A round glass pane, 314 mm across and 1.25 kg, covers a coating bowl. We need the arm that carries it from two hinges and takes the operator's hand, so that no hand force goes through the glass. Datum: the pane's centre, y toward the hinges.

- Hinge pins at y 190, barrels 16 mm across; leaves on top of the arm, M6 at y 172, x ±22 and ±58.
- Pane hung 32 mm below, by M5 screws at (±61, 115) and (0, -128).
- Knob, M5, at (0, -160).
- Striker block, 40 × 30, under the front end; M5 at (0, -182) and (0, -198).

Resist is dropped through a hole in the pane's centre, so the operator must see and reach it. Upright, the arm leans on an 18 mm wide stop, 9 to 30 mm above the pins, while the knob may be pushed with 100 N. The lid's weight should stay under 4.5 N m about the pins. 200 a year.

All connections lie in one plane, so a flat plate is enough. I cut it by laser from 8 mm 6061 and drill and tap it in a jig. The outline is 140 mm wide at the hinges and narrows to 40 at the striker. It ends 9 mm short of the pins, clear of the barrels.

A window opens the middle. Over the pane's centre it is 65 mm wide, room for a pipette and a view of the wafer. It also saves 0.38 kg, or 0.5 N m about the pins, and brings pane, arm and striker to about 3.6 N m.

What remains are two rails, 18 mm at their narrowest. The worst case is the push on the upright lid. At the pane's screw holes the moment is 100 N × 275 mm = 27.5 N m, on 2 × 13 mm of plate 8 thick: 99 MPa, against a yield of about 240. The solid bar behind the window spreads the stop's force to both hinges.

CAD program (build123d, mm):

```python
"""Lid arm. A frame from the hinges to the striker, so that the hand's force doesn't pass through the glass.

x and y are measured from the pane's centre; z = 0 is the arm's underside, 32 mm above the pane's top.
"""

from build123d import *

M5 = (5, 0.8, 15, 4.2, 18)
M6 = (6, 1, 10, 5, 13)
CLEAR = {3: 3.4, 4: 4.5, 5: 5.5, 6: 6.6}
LID_SCREWS_Y = (115, -128)
ARM_T, ARM_R, ARM_RAIL, ARM_KNEE, ARM_WINDOW, KNOB_Y = 8, 5, 18, 100, (12, -105, 145), -160
HINGE_X = 40
HINGE_Y = 190
BARREL = 16
HINGE_PITCH = 36
POST_W = 140
BARREL_ROOM = 1
LOCK_Y = -190
STRIKER = (40, 30, 40)
STRIKER_PITCH = 16
CUT = Mode.SUBTRACT


def pair(pitch, at=(0, 0), upright=False):
    return [(at[0], at[1] + s * pitch / 2) if upright else (at[0] + s * pitch / 2, at[1]) for s in (-1, 1)]


POST_HOLES, ARM_HOLES = [[at for x in (-HINGE_X, HINGE_X) for at in pair(HINGE_PITCH, (x, y))] for y in (HINGE_PITCH / 2, HINGE_Y - HINGE_PITCH / 2)]
LID_SCREWS, STRIKER_SCREWS = [*pair(POST_W - ARM_RAIL, (0, LID_SCREWS_Y[0])), (0, LID_SCREWS_Y[1])], pair(STRIKER_PITCH, (0, LOCK_Y), upright=True)

outline = [(STRIKER[0] / 2, LOCK_Y - STRIKER[1] / 2), (POST_W / 2, ARM_KNEE), (POST_W / 2, HINGE_Y - BARREL / 2 - BARREL_ROOM)]
window = [ARM_WINDOW[:2], (POST_W / 2 - ARM_RAIL, ARM_KNEE), (POST_W / 2 - ARM_RAIL, ARM_WINDOW[2])]
with BuildPart() as arm:
    with BuildSketch() as flat:
        for half, mode in ((outline, Mode.ADD), (window, CUT)):
            Polygon(*half, *[(-x, y) for x, y in reversed(half)], align=None, mode=mode)
        fillet(flat.vertices(), ARM_R)
    extrude(amount=ARM_T)
    for d, places in ((M5[0], LID_SCREWS), (M6[0], ARM_HOLES), (CLEAR[5], [*STRIKER_SCREWS, (0, KNOB_Y)])):
        with Locations(*places):
            Hole(d / 2)

result = arm.part
```
